- Catches outside air on the right flank of a small aircraft and leads all of it into a hose that cools one engine cylinder.
- Datum: nose tip for y (aft), runway for z, centre plane for x (outward).
- Its back is bonded to the curved body side, which at y 1565 stands 207 mm out at z 500.
- Behind it, from y 1893.7, an engine cover carries on the outer line: 278 mm out, from z 404 to 558.
- The hose has a 76 mm bore. It starts at x 205, y 1915, z 480 and runs aft, 13.5° inward.
- A gear beam fills the space out to x 120. A landing leg passes below with its top at z 407.5.
- Airspeed up to 70 knots, about 800 Pa; rain and 45 °C.
- Four a year.

This is a closed duct with one open end, a curved back and a slanted round outlet. No mould could release it in one piece, so it is printed in PA12 powder, which needs no supports inside.

The mouth faces forward at y 1565. The outer wall is 2.5 mm and follows the same line as the engine cover behind it, so the two read as one cheek with a 1.7 mm joint. Back, side and end walls are 2 mm, ample for 800 Pa. The back copies the body's curve with 0.06 mm for glue.

The inner side stops at x 128, 8 mm clear of the gear beam. At the rear a 76 mm spigot with a 72 mm bore points along the hose's own axis, so the hose starts straight and isn't kinked when the engine moves. Since the duct is closed all round but for a small drain, nearly all the air leaves through the hose.

Rain comes in with the air, and the floor drops aft to z 417, 27 mm below the lowest point of the outlet's bore. Without a drain, about 0.2 litre of water would gather there and spill towards the hot cylinder in a climb. So a 6 mm drain hole goes down through the floor in the rear inner corner, at x 134, y 1886, just behind the landing leg; the hole has 0.7% of the outlet's area, so little air is lost.

The part in CadQuery (millimetres):

```python
"""Starboard air scoop, drawn for port and mirrored.

Here x runs to port, so the finished part lies at negative x; y and z are the brief's.
"""

import math
import cadquery as cq

BOND = 0.06  # glue line between a shell and what is bonded to it
MAIN_PLY = 12
POD_ROWS = [  # station, keel, waist, deck, half width, half width at the hump's crease, top, bulge of the hump
    (0, 573, 576, 579, 3, 1, 579, 0),
    (20, 551, 576, 599, 24, 10, 599, 0),
    (100, 519, 577, 632, 65, 27, 632, 0),
    (250, 468, 583, 689, 126, 46, 691, 0),
    (450, 421, 596, 750, 185, 56, 759, 0),
    (700, 404, 612, 807, 226, 74, 823, 0),
    (1000, 412, 628, 860, 247, 98, 917, 0),
    (1300, 415, 640, 889, 252, 118, 988, 0),
    (1600, 415, 638, 892, 242, 128, 1017, 0),
    (1890, 409, 600, 887, 186, 112, 1008, 8),
    (2100, 388, 530, 880, 106, 66, 995, 28),
    (2300, 366, 470, 868, 38, 20, 984, 44),
]
POD_FULLNESS = (2.4, 2.3)  # below and above the waist; 2 is an ellipse
POD_SPANS = 24
POD_WALL = 2.5
PRINT_WALL = 2
COWL_GAP = 1.5
COWL_TOP = 765
CHEEK_ROWS = [  # station, half width, bottom, top
    (1560, 284, 448, 546),
    (1700, 282, 426, 550),
    (1890, 278, 404, 558),
    (2100, 268, 378, 570),
    (2180, 243, 376, 568),
    (2240, 196, 378, 560),
    (2300, 128, 382, 548),
]
CHEEK_FULLNESS, CHEEK_DRAFT, INLET = 2.9, 0.2, 1565
FIREWALL = 1881
SHIELD = 0.5  # the firewall's stainless face
ENGINE_BAY = FIREWALL + MAIN_PLY + SHIELD
CHANNEL_LENGTH = 240
ENGINE = cq.Location((0, 2110, 480))  # on the crank, at the cylinders
DUCT = cq.Location((158, 0, 0), (0, 0, 1), 13.5) * cq.Location((0, 0, 0), (1, 0, 0), 90)  # on the port cylinder's axis; z looks up the cooling air's hose
DUCT_D, DUCT_ENDS = 76, (78, 200)  # the spigots of shroud and scoop, and where they end


def faired(rows, stretch=lambda y: y):
    """The rows as smooth curves along the stations (natural cubic splines)."""
    s = [stretch(r[0]) for r in rows]
    h = [b - a for a, b in zip(s, s[1:])]
    columns = []
    for v in list(zip(*rows))[1:]:
        rate, bend = [(b - a) / k for a, b, k in zip(v, v[1:], h)], [0] * len(v)
        for _ in range(40):
            for i in range(1, len(v) - 1):
                bend[i] = (6 * (rate[i] - rate[i - 1]) - h[i - 1] * bend[i - 1] - h[i] * bend[i + 1]) / (2 * (h[i - 1] + h[i]))
        columns.append((v, bend))

    def row(y):
        i = sum(k <= stretch(y) for k in s[1:-1])
        b = (stretch(y) - s[i]) / h[i]
        a = 1 - b
        return [a * v[i] + b * v[i + 1] + ((a**3 - a) * m[i] + (b**3 - b) * m[i + 1]) * h[i] ** 2 / 6 for v, m in columns]

    return row


pod_row, cheek_row = faired(POD_ROWS, lambda y: math.sqrt(y + 2)), faired(CHEEK_ROWS)


def oval(angle, fullness):
    r = (abs(math.cos(angle)) ** fullness + abs(math.sin(angle)) ** fullness) ** (-1 / fullness)
    return r * math.cos(angle), r * math.sin(angle)


def pod_polygon(y):
    """Control points of the half section from the keel to the top: belly, shoulder and hump."""
    keel, waist, deck, width, crease, top, bulge = pod_row(y)
    below, above = POD_FULLNESS
    rise = lambda x: (1 - abs(x / width) ** above) ** (1 / above)
    shoulder, foot = math.atan2(rise(crease), crease / width), math.radians(20)
    points = [(width * u, waist + (waist - keel) * v) for u, v in (oval(math.pi / 2 * (k / 8 - 1), below) for k in range(8))]
    points += [(width * u, waist + (deck - waist) * v) for u, v in (oval(shoulder * k / 9, above) for k in range(9))]
    for k in range(8):
        angle = foot + (math.pi / 2 - foot) * k / 7
        x, share = crease * math.cos(angle) / math.cos(foot), (math.sin(angle) - math.sin(foot)) / (1 - math.sin(foot))
        points.append((x + bulge * math.sin(math.pi * k / 7), waist + (deck - waist) * rise(x) + (top - deck) * share))
    return [(-points[1][0], points[1][1]), *points, (-points[-2][0], points[-2][1])]


def pod(y, t):
    """The pod's port side at station y; t runs from 0 at the keel to 1 at the top."""
    i = min(max(int(t * POD_SPANS), 0), POD_SPANS - 1)
    u = t * POD_SPANS - i
    weights = ((1 - u) ** 3, 3 * u**3 - 6 * u * u + 4, -3 * u**3 + 3 * u * u + 3 * u + 1, u**3)
    polygon = pod_polygon(y)[i:i + 4]
    x, z = (sum(w * p[k] for w, p in zip(weights, polygon)) / 6 for k in (0, 1))
    return cq.Vector(x, y, z)


def cheek(y, t):
    width, bottom, top = cheek_row(y)
    u, v = oval(math.pi * (t - 0.5), CHEEK_FULLNESS)
    return cq.Vector(width * u, y, (top + bottom) / 2 + (top - bottom) / 2 * v * (1 - CHEEK_DRAFT * u))


def normal(form, y, t):
    return (form(y + 0.1, t) - form(y - 0.1, t)).cross(form(y, t + 1e-4) - form(y, t - 1e-4)).normalized()


def under(form, y, depth, t):
    """The point of station y that lies depth under the outer surface."""
    n = normal(form, y, t)
    return form(y, t) - cq.Vector(n.x, 0, n.z) * (depth / (n.x**2 + n.z**2))


def curve(point, spans):
    ways = [(point(t + 1e-4) - point(t - 1e-4)) * (1 / (2e-4 * spans)) for t in (0, 1)]
    return cq.Edge.makeSpline([point(k / spans) for k in range(spans + 1)], tangents=ways, parameters=list(range(spans + 1)), scale=False)


def section(point):
    """The whole section from its port half."""
    def side(way, t):
        p = point(t)
        return cq.Vector(0 if t in (0, 1) else way * p.x, p.y, p.z)

    return cq.Wire.assembleEdges([
        curve(lambda t: side(1, t), POD_SPANS),
        curve(lambda t: side(-1, 1 - t), POD_SPANS),
    ])


def stations(first, last, step=50):
    count = math.ceil((last - first) / step)
    return [first + (last - first) * k / count for k in range(count + 1)]


def hull(form, depth, first, last, step=50):
    """The solid that lies depth under the form's surface."""
    sections = [section(lambda t, y=y: under(form, y, depth, t)) for y in stations(first, last, step)]
    return cq.Workplane(obj=cq.Solid.makeLoft(sections))


def block(x0, x1, y0, y1, z0, z1):
    return cq.Workplane("XY", origin=(x0, y0, z0)).box(x1 - x0, y1 - y0, z1 - z0, centered=False)


def make_port_air_scoop():
    """A closed duct that ends in a spigot for the hose to the cylinder's shroud; its back is bonded to the shell."""
    run, beside = (INLET - 5, ENGINE_BAY + 20, 40), (INLET - 40, ENGINE_BAY + 40)
    side, end = CHANNEL_LENGTH / 2 + 8, ENGINE_BAY - COWL_GAP
    spigot = cq.Plane(ENGINE * DUCT * cq.Location((0, 0, DUCT_ENDS[1])))
    room = (
        hull(cheek, POD_WALL, *run)
        .intersect(block(side + PRINT_WALL, 400, INLET - 1, end - PRINT_WALL, 0, COWL_TOP))
        .cut(hull(pod, -BOND - PRINT_WALL, *beside))
    )
    # the outlet, and a drain for rain in the floor's lowest corner
    outlet = cq.Workplane(spigot).circle(DUCT_D / 2 - PRINT_WALL).extrude(40)
    drain = cq.Workplane("XY", origin=(side + 6, end - 6, 430)).circle(6 / 2).extrude(-25)
    return (
        hull(cheek, 0, *run)
        .intersect(block(side, 400, INLET, end, 0, COWL_TOP))
        .union(cq.Workplane(spigot).circle(DUCT_D / 2).extrude(38))
        .cut(room)
        .cut(hull(pod, -BOND, *beside))
        .cut(outlet)
        .cut(drain)
    )


piece = make_port_air_scoop()

result = piece.mirror("YZ")
```
